Each end of a battery vehicle needs a carrier for its motor electronics, above a swivelling bogie. Datum: the swivel axis, x across, y toward the vehicle's middle.
- The bay is ±244 in x and ±210 in y. The frame narrows the opening above it to ±224 in x and −100 to 210 in y.
- Four rubber mounts with M4 studs at (±200, −75) and (±200, 180).
- The swivel's 84 mm housing rises through the carrier. Its six M10 screws, on a 108 circle with 16 mm heads, must be reached from above.
- Two servo drives centred at (±140, 10), M4 screws 78 × 128 apart. They give off heat.
- A terminal block at x = 190 at one end of the vehicle and −190 at the other, M4 screws at y = 102 and 158.
- A circuit board centred at (0, 145), M3 posts 150 × 80 apart.
- Four M4 pillars at (−193, 60), (−193, −45), (−75, −81) and (75, −81).
- Fitted from above; 240 a year.

Everything here stands on one level, so a flat plate will do, laser cut from 3 mm aluminium 5052. It stays uncoated and spreads the heat of the two drives, and it weighs about 0.9 kg.

The plate is 436 × 285 mm, which puts its edges 18 and 15 mm outside the mounts' centres and well inside the bay. It goes down through the opening with 6 mm to spare on each side.

A 132 mm hole round the swivel axis passes the housing and lays all six screw heads bare, with 4 mm to spare. The bogie can be unbolted with the electronics in place.

Nobody can hold a nut underneath once the plate is in, so drives, terminal block and pillars get 5.4 mm holes for pressed-in nuts, and the board's posts press into 4.2 mm holes. Holes for the terminal block are cut on both sides, and one plate fits either end of the vehicle.

CAD program (FreeCAD, mm):

```python
"""Electrical plate, centred on the origin, with its underside at z = 0 and the swivel axis at y = -52.5.

PLATE_Y, DRIVE_AT, BUS_AT and CONTROLLER_Y count from the vehicle's middle, where the swivel axis is at y = -550; PILLARS count from that axis.
"""

import FreeCAD as App
import Part
from FreeCAD import Vector

SHEET = 3
DUCT_X = 190
BOGIE_Y = 550
PILLARS = [(-193, 60), (-193, -45), (-75, -81), (75, -81)]
PLATE, PLATE_Y, PLATE_HOLE, MOUNTS = (436, 285), -497.5, 132, (400, 255)  # the hole lays the swivel's six screws bare
DRIVE_AT = (140, -540)
DRIVE_SCREWS = (78, 128)
BUS_AT = (DUCT_X, -420)
BUS_SCREWS = 56
CONTROLLER_Y = -405
CONTROLLER_POSTS = (150, 80)
CLEAR = {3: 3.4, 4: 4.5, 5: 5.5, 6: 6.6, 8: 9, 10: 11, 12: 13}
STANDOFF_HOLE = 4.2
CLINCH_HOLE = {4: 5.4, 5: 6.4}


def grid(across, along):
    """The four corners of a centred rectangle."""
    return [(x * across / 2, y * along / 2) for x in (-1, 1) for y in (-1, 1)]


def pair(x, y=0):
    return [(-x, y), (x, y)]


def shifted(points, x, y):
    return [(u + x, v + y) for u, v in points]


DRIVE_FEET = [p for x, y in pair(*DRIVE_AT) for p in shifted(grid(*DRIVE_SCREWS), x, y)]
BUS_FEET = {s: [(s * BUS_AT[0], BUS_AT[1] + k * BUS_SCREWS / 2) for k in (-1, 1)] for s in (-1, 1)}


def bore(shape, d, places):
    return shape.cut([Part.makeCylinder(d / 2, SHEET + 2, Vector(x, y, -1)) for x, y in places])


plate = Part.makeBox(*PLATE, SHEET, Vector(-PLATE[0] / 2, -PLATE[1] / 2, 0))
plate = plate.makeFillet(8, [e for e in plate.Edges if abs(e.BoundBox.ZLength - SHEET) < 0.01])
plate = bore(plate, PLATE_HOLE, [(0, -BOGIE_Y - PLATE_Y)])
plate = bore(plate, CLEAR[4], grid(*MOUNTS))
plate = bore(plate, CLINCH_HOLE[4], shifted(DRIVE_FEET + BUS_FEET[-1] + BUS_FEET[1] + shifted(PILLARS, 0, -BOGIE_Y), 0, -PLATE_Y))
plate = bore(plate, STANDOFF_HOLE, shifted(grid(*CONTROLLER_POSTS), 0, CONTROLLER_Y - PLATE_Y))

result = plate
Part.show(result)
```
